A gas spring pushes a scissor lift open. Its lower end is held between two of these lugs on a cross member; design one that serves both sides.

Put zero at the eye's centre, with x toward the cross member and y away from the desk. The cross member is a steel tube filling x = 28 to 58 and y = 2 to 17, with 2.5 mm corner radii. A 7.95 mm pin goes through the eye. The spring's end piece is 14 mm wide and sits between the lugs.

Each lug takes 920 N toward the cross member, tilted 10 to 14° toward the desk. When the lift folds, the eye is 15 mm above the desk. Indoors and dry. 60,000 a year.

The thrust doesn't point at the tube. At x = 28 it has dropped 6 mm below the eye, while the tube's underside is 2 mm above it. A lug butted to the side face alone would load its weld in bending, so this one hooks round the corner. It lies along 12.5 mm of the side and 27.5 mm of the underside, and a 2.5 mm inside radius fits the tube's own.

A flat blank does the job: 3 mm S235, blanked and pierced in one stroke, then welded on. The eye is 8.2 mm in a 10 mm radius, which leaves 5.9 mm of steel round the pin and 5 mm above the desk.

Next to the tube the plate is about 20 mm deep. Thrust and offset together give some 60 MPa there, so the mild grade is enough. Straight flanks run tangent from the root to the eye. The blank is flat, so it fits either side.

The part in FreeCAD (millimetres):

```python
"""Lower lug. Its eye is at the origin; its root grips the cross member's side and underside.

Here x points away from the cross member, opposite to the brief: the tube lies at x = -28 to -58.
"""

import math

import FreeCAD as App
import Part
from FreeCAD import Vector

PIN_HOLE = 8.2
TUBE = 20
TUBE_R = 2.5
CROSS_W = 30
CROSS_H = 15
CROSS_AT = 27
LOWER_EYE = (70, -7)
LOWER_LUG_T, LUG_RIM, LUG_TAIL = 3, 10, 4

side, tip = CROSS_AT + CROSS_W / 2 - LOWER_EYE[0], CROSS_AT - CROSS_W / 2 + TUBE_R - LOWER_EYE[0]
top = TUBE / 2 - LOWER_EYE[1]
root = [(side, top - TUBE_R), (side, top - CROSS_H), (tip, top - CROSS_H), (tip, top - CROSS_H - LUG_TAIL)]


def eye_tangent(point, turn):
    """Where the line from point touches the eye's rim; turn is +1 or -1 for the side."""
    angle = math.atan2(point[1], point[0]) + turn * math.acos(LUG_RIM / math.hypot(*point))
    return LUG_RIM * math.cos(angle), LUG_RIM * math.sin(angle)


left = eye_tangent(root[0], -1)
right = eye_tangent(root[-1], 1)

z = -LOWER_LUG_T / 2
points = [Vector(x, y, z) for x, y in [left, *root, right]]
rim = Part.Arc(points[-1], Vector(LUG_RIM, 0, z), points[0]).toShape()
outline = Part.Wire(Part.makePolygon(points).Edges + [rim])
lug = Part.Face(outline).extrude(Vector(0, 0, LOWER_LUG_T))

corner = Vector(*root[1], 0)
inner_edge = min(lug.Edges, key=lambda edge: edge.CenterOfMass.distanceToPoint(corner))
lug = lug.makeFillet(TUBE_R, [inner_edge])

lug = lug.cut(Part.makeCylinder(PIN_HOLE / 2, LOWER_LUG_T + 2, Vector(0, 0, z - 1)))

result = lug
Part.show(result)
```
